Glass bead settles on the floor of a blast cabinet's sump. A branch of the slurry pump is to blow it up again with a steady jet, straight down.

Heights are from the upper face of the bracket that holds the nozzle.
- Bracket: stainless plate 4 mm thick with a hole 22.1 mm across. The plate reaches 22 mm from the hole's centre.
- Target: a rubber mat on the sump floor, 94 mm below.
- Supply: a hose from above, 19 mm bore and 31 mm outside, with a worm-drive clip 9 mm wide.
- Slurry arrives at up to about 1.5 bar and 40 °C. The pump's strainer lets through grit of up to 8 mm, which must not block the jet.
- The nozzle is always under water.

One per cabinet, 40 cabinets a year.

Grit of 8 mm sets the smallest bore, so the jet is 10 mm across. It runs straight for about 19 mm. Above it a 14 mm hole, drilled from the hose end, brings the slurry down, and the drill's own point forms the funnel between them.

The piece is turned from 304 bar and welded to the bracket. A 22 mm body drops through the plate, and a 30 mm collar rests on top, with 7 mm of plate left round it for the weld. The collar is 8 mm high and keeps the hose off that weld. Three barbs of 19.6 mm hold the 19 mm hose.

The tip ends 39 mm below the plate's upper face, about 55 mm above the mat. Outside it tapers from 22 to 15 mm, which leaves 2.5 mm of wall at the mouth.

The jet pushes back with at most 2 x 0.15 N/mm² x 78.5 mm² = 24 N, little for a welded collar. How fast bead wears the bore is to be tested.

CAD program (CadQuery, mm):

```python
"""Stirrer nozzle, its hose end up. z = 0 is the lower face of the bracket's plate, 4 mm below the face that the brief measures from."""

import math
import cadquery as cq

DRILL_ANGLE = 118
THICK = 4
STIRRER_L = 35
STIRRER_CONE = 20
STIRRER_BORE = 10
STIRRER_TIP = 15
STIRRER_D = 22
STIRRER_COLLAR = 30
SLURRY_HOSE = (31, 19)
TAIL_HEX = 8
BARB = 32
SLURRY_WAY = 14


def tan(degrees):
    return math.tan(math.radians(degrees))


def turned(*corners):
    """A round piece about z, its half section through (diameter, z)."""
    return cq.Workplane("XZ").polyline([(d / 2, z) for d, z in corners]).close().revolve(360, (0, 0), (0, 1))


def drill_point(d):
    return d / 2 / tan(DRILL_ANGLE / 2)


def drilled_hole(d, depth, top):
    """A hole down from z = top, which ends in the drill's point."""
    return turned((0, top), (d, top), (d, top - depth), (0, top - depth - drill_point(d)))


def barbs(d, z):
    """Outline of a tail for hose of bore d, from z to its tip."""
    roots = [z + k * BARB / 4 for k in (1, 2, 3)]
    return [(d - 1, z), *(corner for root in roots for corner in ((d - 1, root), (d + 0.6, root + 1))), (d - 1, z + BARB)]


root, collar = STIRRER_CONE - STIRRER_L, THICK + TAIL_HEX
nozzle = turned(
    (STIRRER_BORE, -STIRRER_L), (STIRRER_TIP, -STIRRER_L), (STIRRER_D, root), (STIRRER_D, THICK), (STIRRER_COLLAR, THICK), (STIRRER_COLLAR, collar),
    *barbs(SLURRY_HOSE[1], collar), (STIRRER_BORE, collar + BARB))
nozzle = nozzle.cut(drilled_hole(SLURRY_WAY, collar + BARB - root, collar + BARB))

result = nozzle
```
